Six posts hang a drone's battery floor from its frame; a year's build takes 360. The floor's top face and the underside of a ring above it must stand 148 mm apart. Both have 3.4 mm holes for M3 screws, which reach 6.5 mm past those faces. At its foot the post passes through a 7 mm hole in a thin plastic shell. Floor, packs and camera together weigh about 7.5 kg, and shocks reach 2 g, so the six carry some 150 N in tension. The shell takes the side loads. During assembly the frame stands on the posts. Battery leads are tied to two of them.

The 7 mm hole allows a 6 mm round post with 0.5 mm to spare all round. That is ample. Even if one post took all 150 N, the section round its thread, 21 mm², would see 7 MPa. Under a frame that stands on the posts and can sway, a post is a strut 148 mm long, fixed at the top only. It would buckle near 500 N, still far above the weight of a frame under assembly.

Both ends are tapped M3, 9 mm deep, so a screw that reaches in 6.5 mm never bottoms, and holds over more than two diameters. The threads are blind, and the middle stays solid.

The length sets how level the floor hangs, so both end faces are turned. The 0.3 mm edge breaks help the foot into the shell's hole.

6061 bar turns and taps well and is light. The post is anodised with its threads masked.

CAD program (OpenSCAD, mm):

```openscad
// Bay post.

$fn = 96;

PITCH = 0.5;  // M3
PILOT_EXTRA = 1;  // a tap drill goes this much deeper than the thread
EDGE = 0.3;
ARM_Z = 491;
SHEET = 1.5;
FRAME_GAP = 30;
LOWER_Z = ARM_Z - FRAME_GAP / 2 - SHEET;
POST_D = 6;
FLOOR_Z = 317;
FLOOR_TOP = FLOOR_Z + SHEET;
SPACER_L = 6;
RING_T = 2;
RING_Z = LOWER_Z - SPACER_L - RING_T;
BAY_POST_L = RING_Z - FLOOR_TOP;
POST_THREAD = 9;
eps = 0.01;

// A blind thread and the drill's run-out under it, down from z = 0.
module tapped(d, depth) {
    translate([0, 0, -depth])
        cylinder(d = d, h = depth + eps);
    translate([0, 0, -depth - PILOT_EXTRA])
        cylinder(d = d - PITCH, h = depth + PILOT_EXTRA + eps);
}

module post_profile(length, d = POST_D) {
    polygon([
        [0, 0],
        [d / 2 - EDGE, 0],
        [d / 2, EDGE],
        [d / 2, length - EDGE],
        [d / 2 - EDGE, length],
        [0, length]
    ]);
}

module pillar(length) {
    difference() {
        rotate_extrude()
            post_profile(length);

        // a thread in each end
        mirror([0, 0, 1])
            tapped(3, POST_THREAD);
        translate([0, 0, length])
            tapped(3, POST_THREAD);
    }
}

pillar(BAY_POST_L);
```
